- Carries a control board across the top of a moving instrument head.
- It rests on the top edges of two upright walls, each 8 mm thick, 215 mm apart over their outer faces.
- Datum: the front thread in the left wall; x right, y back, mm. M3 threads are at (0, 0), (0, 85), (207, 0) and (207, 85), on the walls' mid lines.
- The walls step up 13 in front of the front threads.
- Board: 190 x 96, under 200 g, with six 3.2 holes at x = 13.5, 103.5 and 193.5, y = 2 and 88. It stands on 6 mm spacers, with screws through to nuts underneath.
- The head moves up and down 22 mm, slowly. Dry, indoors.
- 200 a year.

The board is light and the walls already give a level seat, so a flat sheet is enough. In 2 mm aluminium, 2 N over the 207 mm between the screws bends a 107 mm wide strip by about 0.05 mm, so it needs no folded edges.

The sheet is 215 x 107 mm. Its sides end flush with the walls' outer faces. The front edge lies 10 mm ahead of the front screws and so stays 3 mm clear of the step in the walls. Front and back reach past the board's edges, which protects it when the head is handled.

All ten holes are 3.4 mm, for M3: four to the walls and six under the board. Plain clearance holes let the tray settle on two separate walls. It is laser cut and anodised, with 4 mm corners.

The model, in CadQuery:

```python
"""Board tray. The origin is on the head's middle line, with the datum thread at (-103.5, 15); z = 0 is the tray's underside."""

import cadquery as cq

COLUMNS = [(-130, 140), (130, 140)]
BLOCK_W = 45
CHEEK_X, CHEEK_T, CHEEK_TOP = COLUMNS[1][0] - BLOCK_W / 2, 8, 330
TRAY_BOLTS = [(s * (CHEEK_X - CHEEK_T / 2), y) for s in (-1, 1) for y in (15, 100)]
BOARD_BOLTS = [(x, y) for x in (-90, 0, 90) for y in (-43, 43)]
HEAD_BOARD = (0, 60, CHEEK_TOP + 8)
CLEAR = {3: 3.4, 4: 4.5, 5: 5.5, 6: 6.6, 8: 8.4}

tray = (
    cq.Workplane("XY", origin=(0, 5, 0))
    .box(2 * CHEEK_X, 112 - 5, 2, centered=(True, False, False))
    .edges("|Z")
    .fillet(4)
    .faces(">Z")
    .workplane(origin=(0, 0, 0))
    .pushPoints(TRAY_BOLTS + [(HEAD_BOARD[0] + x, HEAD_BOARD[1] + y) for x, y in BOARD_BOLTS])
    .hole(CLEAR[3])
)

result = tray
```
